Inboard of each track's rear wheel the hydraulic motor sits in a steel housing that is open toward the middle of the machine. Close the opening against mud and stones, but let a fitter in to the hose joints and the drive's screws.

Take the drive axis as datum, y forward, z up. The opening is round at the rear, radius 167. From there two straight walls run tangentially to a flat front wall at y 277, which they meet at z +90 and −132. Three tabs with M10 threads wait 12 inside the rim, at (165, 100), (175, −122) and (−138, 37). The screw heads are 6.4 high. Nothing may stand out past the rim, since the machine drives over rubble. The motor ends more than 30 behind the tabs' faces. It carries no load but knocks. 600 a year.

It only has to stop dirt and take knocks, so plain S235 sheet does, laser cut and left flat. At 4 thick on tabs 12 deep, its face lies 8 inside the rim, and the 6.4 screw heads stay below the rim too.

The outline repeats the opening 1.5 smaller all round: radius 165.5 at the rear, two tangent straights, and a front edge at y 275.5. The housing is rolled and welded, so it will not be exact, and 1.5 lets the cover drop in without filing.

The three holes are 11 for M10, for the same reason. Three points also seat without rocking on tabs that are not quite in one plane. There are no folds or stiffeners. The sheet needs no tooling, and taking it off opens the whole housing.

The model, in build123d:

```python
"""Motor cover, drawn flat from the drive axis: x here is the brief's y (forward), y its z (up), and z the sheet's thickness."""

import math
from build123d import *

AXIS_Z = 290  # height of the drive axis above the floor
END_Y = 277
COVER_T = 4
COVER_HOLE_D = 11
HOUSING_R = 175
BAND_T = 8
HOUSING_FRONT_Z = (150, 388)
COVER_GAP = 1.5
TAB_W = 36
TAB_HOLE = 23
TAB_TOP_Y, TAB_BOTTOM_Y, TAB_REAR_ANGLE = 165, 175, 165


def polar(r, degrees):
    return r * math.cos(math.radians(degrees)), r * math.sin(math.radians(degrees))


def housing_angles():
    """Where the housing's upper and lower straights leave its round end, from the forward direction."""
    return [math.degrees(math.atan2(z - AXIS_Z, END_Y) + way * math.acos(HOUSING_R / math.hypot(END_Y, z - AXIS_Z))) for z, way in ((HOUSING_FRONT_Z[1], 1), (HOUSING_FRONT_Z[0], -1))]


def on_straight(r, angle, y):
    """The point at y on the tangent that leaves a circle of radius r at that angle."""
    a = math.radians(angle)
    return y, (r - y * math.cos(a)) / math.sin(a)


def teardrop(r, front):
    top, bottom = housing_angles()
    with BuildSketch() as figure:
        with BuildLine():
            ThreePointArc(polar(r, top), (-r, 0), polar(r, bottom))
            Polyline(polar(r, bottom), on_straight(r, bottom, front), on_straight(r, top, front), polar(r, top))
        make_face()
    return figure.sketch


def cover_screws():
    """Each screw's place in the housing, and the direction from it to the band."""
    top, bottom = housing_angles()
    r = HOUSING_R - BAND_T - TAB_HOLE
    rear = math.sqrt((HOUSING_R - BAND_T) ** 2 - (TAB_W / 2) ** 2) - TAB_HOLE
    return [(on_straight(r, top, TAB_TOP_Y), top), (on_straight(r, bottom, TAB_BOTTOM_Y), bottom), (polar(rear, TAB_REAR_ANGLE), TAB_REAR_ANGLE)]


with BuildPart() as cover:
    extrude(teardrop(HOUSING_R - BAND_T - COVER_GAP, END_Y - COVER_GAP), COVER_T)
    with Locations([at for at, _ in cover_screws()]):
        Hole(COVER_HOLE_D / 2)

result = cover.part
```
